One end of a router's tilting cradle has no drive, only a pivot. Design the pivot pin.

The datum is the inner face of the upright that holds the bearing.

1. Bearing: bore 25 mm, 7 mm wide, flush with the datum. The pin is pushed in by hand, and retaining compound fills the play.
2. The upright is 20 mm thick and open behind the bearing, 32 mm across. Nothing may stand out of its far side.
3. On the cradle's side a loose ring 3 mm thick surrounds the pin. Then comes the cradle's end piece, with a recess 25 mm across and 2 mm deep.
4. Three M4 screws on a 17 mm circle come through the end piece and reach 6.4 mm into the pin.
5. Load 190 N across the pin, while it rocks 90 degrees each way.
6. 300 a year.

The load hardly matters: 190 N about 7.5 mm out from the middle of the bearing bends a 25 mm pin with about 1 MPa. Fit and threads decide the design.

I turn the pin from C45, at one diameter of 24.98 from end to end. That is 0.02 under the bearing's bore, enough to push on by hand and thin enough for the compound. The same diameter centres the pin in the cradle's recess, so bearing and cradle share one surface cut in one chucking.

It starts 5 mm on the cradle's side of the datum, 3 for the ring and 2 for the recess. It ends 18 mm inside the upright, 2 short of the far side. Both ends have a 0.5 mm chamfer to start them.

Three M4 threads, 8 deep, take the screws. In steel their 6.4 mm of engagement is ample.

CAD program (CadQuery, mm):

```python
"""Idle stub."""

import math
import cadquery as cq


def ring(radius, count, start=0):
    turns = [math.radians(start + k * 360 / count) for k in range(count)]
    return [(radius * math.cos(t), radius * math.sin(t)) for t in turns]


PITCH = {3: 0.5, 4: 0.7, 5: 0.8, 6: 1.0, 8: 1.25}
TAP_DRILL = {3: 2.5, 4: 3.3, 5: 4.2, 6: 5.0, 8: 6.8}
LEAD_IN = 0.5
BEARINGS = {"6000": (10, 15.1, 26, 8), "7001": (12, 17.1, 28, 8), "7904": (20, 26, 37, 9), "6805": (25, 28.8, 37, 7),
            "6903": (17, 21.2, 30, 7), "R188": (6.35, 8.3, 12.7, 4.76)}  # bore, inner ring, outside, width
SLIP = 0.02                                 # a journal that a bearing or pulley is pushed onto by hand is this much under size
UPRIGHT_T = 20
CHEEK_GAP = 3
CHEEK_RECESS = 2
HUB_BOLTS = ring(8.5, 3, 90)
PIVOT_D = BEARINGS["6805"][0]


def pivot_outline():
    """z = 0 is the upright's inner face; the journal runs on through a spacer ring into the cheek's recess."""
    c, back, journal = LEAD_IN, -CHEEK_GAP - CHEEK_RECESS, (PIVOT_D - SLIP) / 2
    start = [(0, back), (journal - c, back), (journal, back + c)]
    return start + [(journal, UPRIGHT_T - 2 - c), (journal - c, UPRIGHT_T - 2), (0, UPRIGHT_T - 2)]


stub = cq.Workplane("XZ").polyline(pivot_outline()).close().revolve(360, (0, 0, 0), (0, 1, 0))

stub = (
    stub.copyWorkplane(cq.Workplane("XY", origin=(0, 0, -CHEEK_GAP - CHEEK_RECESS)))
    .pushPoints(HUB_BOLTS)
    .circle(4 / 2)
    .cutBlind(8)
    .pushPoints(HUB_BOLTS)
    .circle(TAP_DRILL[4] / 2)
    .cutBlind(8 + 3 * PITCH[4])
)

result = stub
```
